This is the sliding member of a rig's support jack; three per rig, 180 a year. Heights are from the ground with the foot just touching.

It slides, greased, in a square sleeve 72 mm wide inside, whose mouth is at 330. A 10 mm foot plate closes its lower end. A hydraulic cylinder with a 52 mm barrel works inside it; the rod's eye, 56 mm wide, is held by a 20 mm cross pin at height 50. The cylinder's 62 mm square valve block hangs in the sleeve, its underside at 1,055.

The leg rises 260 and goes down 190. A proximity switch at 800 should lose sight of it once the foot is within 30 mm of the ground.

Load: 28.9 kN along the axis, with 5 kN sideways at the foot when fully down.

A precision square tube already has the faces that slide, so the leg is sawn from 70 x 70 x 4 S355 and only the pin hole is drilled and reamed. It has 1 mm of play a side in the sleeve, and its 62 mm inside passes the barrel with 5 mm all round.

The tube is 760 mm long, from 10 to 770. That top puts the switch's changeover at 30 mm of lift. Fully raised it ends at 1,030, 25 mm below the valve block; fully down, 250 mm stay in the sleeve.

In that position the side load acts 520 mm below the mouth: 2.6 kN m over about 20,600 mm³ is 126 MPa. The axial load adds nothing there, as it leaves the leg at the pin. The pin presses on the two walls with 28,900 / (2 x 20 x 4) = 181 MPa.

CAD program (build123d, mm):

```python
"""Jack leg."""

from build123d import *

LEG_W = 70
JACK_WALL = 4
LEG_TOP = 770
JACK_FOOT_T = 10
JACK_PIN_D = 20
JACK_PINS_Z = (50, 1120)
CUT = Mode.SUBTRACT
X = Vector(1, 0, 0)


def box_section(w, h, wall):
    RectangleRounded(w, h, 2 * wall)
    RectangleRounded(w - 2 * wall, h - 2 * wall, wall, mode=CUT)


def stub(d, way, length, *places, mode=Mode.ADD):
    """Round features that start at the places and run along way."""
    add([Solid.make_cylinder(d / 2, length, Plane(Vector(place), z_dir=way)) for place in places], mode=mode)


def drilled(d, way, depth, *places):
    stub(d, way, depth, *places, mode=CUT)


width = LEG_W
low = JACK_FOOT_T
high = LEG_TOP
pin_z = JACK_PINS_Z[0]

with BuildPart() as tube:
    with BuildSketch(Plane.XY.offset(low)):
        box_section(width, width, JACK_WALL)
    extrude(amount=high - low)
    drilled(JACK_PIN_D, X, width, (-width / 2, 0, pin_z))

result = tube.part
```
